Design the upper side beam for half the length of a chiller's frame. x counts from the unit's middle, y inward from the beam's outer face.

- Height: from the uprights' top to the roof decks' underside, 132 mm.
- Uprights below: two welded, at x = 1,180 and 2,620; a post bolted on by M10 at x = 125, y = 20.
- Corner post: 4 mm sheet with a 4 mm inner bend radius, its outer corner at x = 4,200. Six M10 bolts at x = 4,048, 4,100 and 4,152, 47 and 107 mm above the uprights.
- Four decks with fans lie on this beam and the opposite one: the middle two are 960 mm long and weigh 122 kg each, the first and last 131 kg. Each has M6 screws 380 mm either side of x = 600, 1,600, 2,600 and 3,600, at y = 20.
- Condenser coils are lowered past it, 33 mm from its outer face.
- A fitter of 100 kg may stand on the roof.
- Outdoors; 120 a year.

The beam needs a flat outside for the corner post, a ledge on top for the decks and one below for the uprights. A channel gives all three: 4 mm S235, laser-cut, folded twice and tapped, and powder-coated once the uprights and the corner's plate are welded on.

It is 132 mm high. The flanges are 32 mm wide, which leaves the coils 1 mm as they come down.

The longest span is 1,440 mm, under the middle decks. Half their weight is 0.62 N/mm, or 161 N m, and the fitter adds 981 × 1.44 / 4 = 353 N m. Over 24,200 mm³ that is 21 MPa, so 4 mm is ample for bending. It also gives the deck screws four turns of M6 thread, so no nuts are needed under the roof.

The bolts at the corner pass through six 11 mm holes, for a tapped plate welded behind them. The beam stops at x = 4,188, which clears the inside of the post's bend by 4 mm.

CAD program (build123d, mm):

```python
"""Right top rail."""

from math import cos, radians, sin, tan
from build123d import *

LENGTH, WIDTH, HEIGHT = 8400, 2280, 2850
END, SIDE = LENGTH / 2, WIDTH / 2
FRAME_T = 4
DECK_T = 3
RAIL_Y = SIDE - FRAME_T
RAIL_LENGTH = END - 12
DECK_Z = HEIGHT - DECK_T
TOP_Z = 2715
RAIL_NARROW = 32
TOP_BOLTS = [(x, z) for x in (4048, 4100, 4152) for z in (2762, 2822)]
CENTRE_BOLT_X = 125
NARROW_BOLT_Y = 1116
FAN_PITCH = 1000
FAN_FIRST = 600
FAN_X = [FAN_FIRST + k * FAN_PITCH for k in range(4)]
DECK_SCREW_X = 380
UP = (Align.CENTER, Align.CENTER, Align.MIN)
Y = Vector(0, 1, 0)
Z = Vector(0, 0, 1)
CUT = Mode.SUBTRACT
BOTH = (1, -1)


def polar(r, angle):
    return r * cos(radians(angle)), r * sin(radians(angle))


def block(xs, ys, zs, mode=Mode.ADD):
    with Locations((sum(xs) / 2, sum(ys) / 2, sum(zs) / 2)):
        Box(*(abs(b - a) for a, b in (xs, ys, zs)), mode=mode)


def holes(d, mouths, way, depth, mode=CUT):
    with Locations(*[Plane(mouth, z_dir=way) for mouth in mouths]):
        Cylinder(d / 2, depth, align=UP, mode=mode)


def outline(plane, corners):
    """A face from corners (u, v) or (u, v, radius)."""
    with BuildSketch() as sketch:
        with BuildLine():
            Polyline(*[corner[:2] for corner in corners], close=True)
        make_face()
        for u, v, radius in (corner for corner in corners if len(corner) == 3):
            fillet(sketch.vertices().sort_by_distance((u, v, 0))[0], radius)
    return plane * sketch.face()


def prism(plane, corners, depth, mode=Mode.ADD):
    extrude(outline(plane, corners), depth, dir=plane.z_dir, mode=mode)


def bend_radius(t):
    return t if t < 6 else 1.5 * t


def fold(a, b, out, toward, leg, t, angle=90, radius=None):
    """A flange along the sheet's outer edge a to b, with its reliefs. The sheet ends toward out; leg is measured outside."""
    a, b, r = Vector(a), Vector(b), radius or bend_radius(t)
    along, back = out.cross(toward), (r + t) * tan(radians(angle / 2))
    across, long = Plane(min(a, b, key=along.dot) - out * back, x_dir=out, z_dir=along), (b - a).length
    prism(across.offset(-r - t), [(0, 0), (back, 0), (back, t), (0, t)], long + 2 * (r + t), CUT)
    centre, run = Vector(0, r + t), Vector(polar(leg - back, angle))
    outer, inner = ([centre + Vector(polar(q, k * angle / 2 - 90)) for k in range(3)] for q in (r + t, r))
    with BuildSketch(across) as section:
        with BuildLine():
            ThreePointArc(*outer)
            Polyline(outer[2], outer[2] + run, inner[2] + run, inner[2])
            ThreePointArc(*inner)
            Line(inner[0], outer[0])
        make_face()
    extrude(section.sketch, long, dir=along)


def frame_rail(xs, high, lower, upper):
    block(xs, (0, FRAME_T), (0, high))
    fold((xs[0], 0, 0), (xs[1], 0, 0), -Z, Y, lower, FRAME_T)
    fold((xs[0], 0, high), (xs[1], 0, high), Z, Y, upper, FRAME_T)


with BuildPart() as rail:
    frame_rail((0, RAIL_LENGTH), DECK_Z - TOP_Z, RAIL_NARROW, RAIL_NARROW)
    holes(11, [(x, 0, z - TOP_Z) for x, z in TOP_BOLTS], Y, FRAME_T)
    holes(10, [(CENTRE_BOLT_X, RAIL_Y - NARROW_BOLT_Y, 0)], Z, FRAME_T)
    holes(6, [(x + s * DECK_SCREW_X, RAIL_Y - NARROW_BOLT_Y, DECK_Z - TOP_Z) for x in FAN_X for s in BOTH], -Z, FRAME_T)

result = rail.part
```
